Datum: middle of the hinge axis, at the front; sizes in mm.
- Job: closes the dust bin of a cleaning robot, keeps its filter down and opens wide for emptying.
- Bin rim: 0.5 above the axis, its wall 1.4 thick. Its edge follows a circle of 68 radius centred 57.5 behind, cut off at 61 either side and 3 behind the axis, with a finger hollow of 11 radius each side, centred 64 out and 44 behind.
- Hinge: 2 mm steel pins, fixed in lugs 20 to 25 from the middle, point inward to 15.
- Catch: the rear edge of the bin's shelf, 125.35 behind; its underside is 8.1 below the axis. The surrounding wall is 129 behind.
- Filter frame: top 3.7 below the axis. Between its open panes, bars 2.4 wide run from front to rear, in the middle and 40 either side. A finger grip 16 wide, 37 behind the axis, rises to 0.1 below it. Air must flow between the frame and the cover.
- Nothing may rise more than 2.8 above the axis.
- Opened by hand, often; dust.
- 200,000 a year.

A latch that is bent at every emptying suggests PP. The cover is a plate 2 thick that follows the bin's rim and ends 2.5 above the axis.

Two knuckles with 2.2 bores turn on the pins just inside the lugs. They are round about the axis, so the cover swings some 274°, right back against the bin's front, and is out of the way.

The latch is a tongue 14 wide and 1.2 thick at the rear, with a hook 8 wide under the shelf. Passing the rim bends it by 0.8 over 8.8, a strain of 1.5 × 1.2 × 0.8 / 8.8² = 1.9 per cent, which PP bears often. A window above the hook leaves the tongue two legs of 2.8 and lets mould steel reach the hook, so only the hinge bores need slides.

Three pegs end 0.05 above the filter frame and keep it down, while the air passes round them. Thin lips at front and rear locate the cover in the rim.

The part in CadQuery (millimetres):

```python
"""Bin cover, drawn where it lies in the robot: the middle of the hinge axis is at x = 0, y = 49, z = 54.5, the front is +y and up is +z."""

import math
import cadquery as cq

THIN = 1.4  # the bin's wall
DRAFT = 0.7  # bosses, ribs and deep cores
SIDES = (-1, 1)


def tan(angle):
    return math.tan(math.radians(angle))


BODY_R = 112.5
LID_Y = -8.5
BAY_Y = 5
SHAFT_D = 2
BIN_R = 68
BIN_X = 61
BIN_FRONT = 46
GRIP_R, GRIP_X = 11, 53  # a hollow in each side makes room for a finger
SHELF_Z = 46.4
BIN_TOP = 55
COVER_TOP, CATCH_Z = BIN_TOP + 2, SHELF_Z - 0.2
LEDGE_Z = SHELF_Z + THIN
CLOTH_T = 1
FRAME_T = 2
HINGE_Y = 49
HINGE_R = 2.5
LUG_X = 20
LUG_W = 5
HINGE_Z = COVER_TOP - HINGE_R
LATCH_Y, LATCH_T, LATCH_W, HOOK_W, HOOK = LID_Y - BIN_R - 0.3, 1.2, 14, 8, 1.1


def plate(y, wide, long, start, end):
    """A rectangular block between two heights, centred on (0, y)."""
    return cq.Workplane("XY", origin=(0, y, start)).rect(wide, long).extrude(end - start)


def drafted(y, wide, long, start, end, draft):
    """A rectangular block that narrows from the start height toward the end."""
    narrowing = 2 * abs(end - start) * tan(draft)
    return (
        cq.Workplane("XY", origin=(0, y, start))
        .rect(wide, long)
        .workplane(offset=end - start)
        .rect(wide - narrowing, long - narrowing)
        .loft(ruled=True)
    )


def across(y, z, r, x0, x1):
    """A round bar along x."""
    return cq.Workplane("YZ", origin=(x0, y, z)).circle(r).extrude(x1 - x0)


def bin_block(start, end, inset=0):
    """The bin's outline, without the grips, between two heights."""
    bounds = cq.Workplane("XY", origin=(0, -BODY_R, start)).box(
        2 * (BIN_X - inset), BODY_R + BIN_FRONT - inset, end - start, centered=(True, False, False)
    )
    return (
        cq.Workplane("XY", origin=(0, LID_Y, start))
        .circle(BIN_R - inset)
        .extrude(end - start)
        .intersect(bounds)
        .edges("|Z")
        .fillet(9 - inset)
    )


top, back, catch = COVER_TOP, LATCH_Y - LATCH_T, CATCH_Z

grip = cq.Workplane("XY", origin=(GRIP_X + GRIP_R, BAY_Y, BIN_TOP)).circle(GRIP_R).extrude(top - BIN_TOP)
cover = (
    bin_block(BIN_TOP, top)
    .cut(grip)
    .cut(grip.mirror("YZ"))
    .edges("|Z")
    .filter(lambda e: abs(e.Center().x) > GRIP_X + 1 and abs(e.Center().y - BAY_Y) < GRIP_R)
    .fillet(5.2)
)

# lips at both ends; the middle is left free to bend
lips = (
    bin_block(BIN_TOP - 1.6, BIN_TOP, THIN + 0.3)
    .cut(bin_block(BIN_TOP - 1.6, BIN_TOP, THIN + 1.3))
    .cut(plate(-5, 2 * BIN_R, 80, BIN_TOP - 1.6, BIN_TOP))
)
cover = cover.union(lips)

# pegs hold the filter down
peg_tip = LEDGE_Z + CLOTH_T + FRAME_T + 0.05
peg_h = BIN_TOP - peg_tip
for x, y in [(-40, 0), (40, 0), (0, 28)]:
    peg = cq.Solid.makeCone(1, 1 + peg_h * tan(DRAFT), peg_h, pnt=cq.Vector(x, y, peg_tip))
    cover = cover.union(cq.Workplane(obj=peg))

# The cover swings right round, until it lies against the bin's front wall.
cover = cover.union(plate(BIN_FRONT + 1, 2 * LUG_X - 0.5, 4, BIN_TOP, top))
for s in SIDES:
    x = s * (LUG_X - 0.25 - LUG_W / 2)
    cover = cover.union(across(HINGE_Y, HINGE_Z, HINGE_R - 0.05, x - LUG_W / 2, x + LUG_W / 2))
    cover = cover.cut(across(HINGE_Y, HINGE_Z, SHAFT_D / 2 + 0.1, x - LUG_W / 2, x + LUG_W / 2))

# The latch hooks under the bin's shelf; the window lets the mould form its hook.
hook = (
    cq.Workplane("YZ")
    .polyline([
        (back + 0.2, catch),
        (LATCH_Y + HOOK, catch),
        (LATCH_Y + HOOK, catch - 0.4),
        (LATCH_Y - 0.1, catch - 1.6),
        (back + 0.2, catch - 1.6),
    ])
    .close()
    .extrude(HOOK_W / 2, both=True)
)
latch_window = drafted(
    LATCH_Y + (HOOK + 0.2 - LATCH_T - 0.5) / 2, HOOK_W + 0.4, HOOK + LATCH_T + 0.7, top, catch, DRAFT
)
cover = (
    cover.union(plate(back + 2, LATCH_W, 4, BIN_TOP, top))
    .union(drafted(LATCH_Y - LATCH_T / 2, LATCH_W, LATCH_T, BIN_TOP, catch - 1.6, 0.5))
    .union(hook)
    .cut(latch_window)
)

result = cover
```
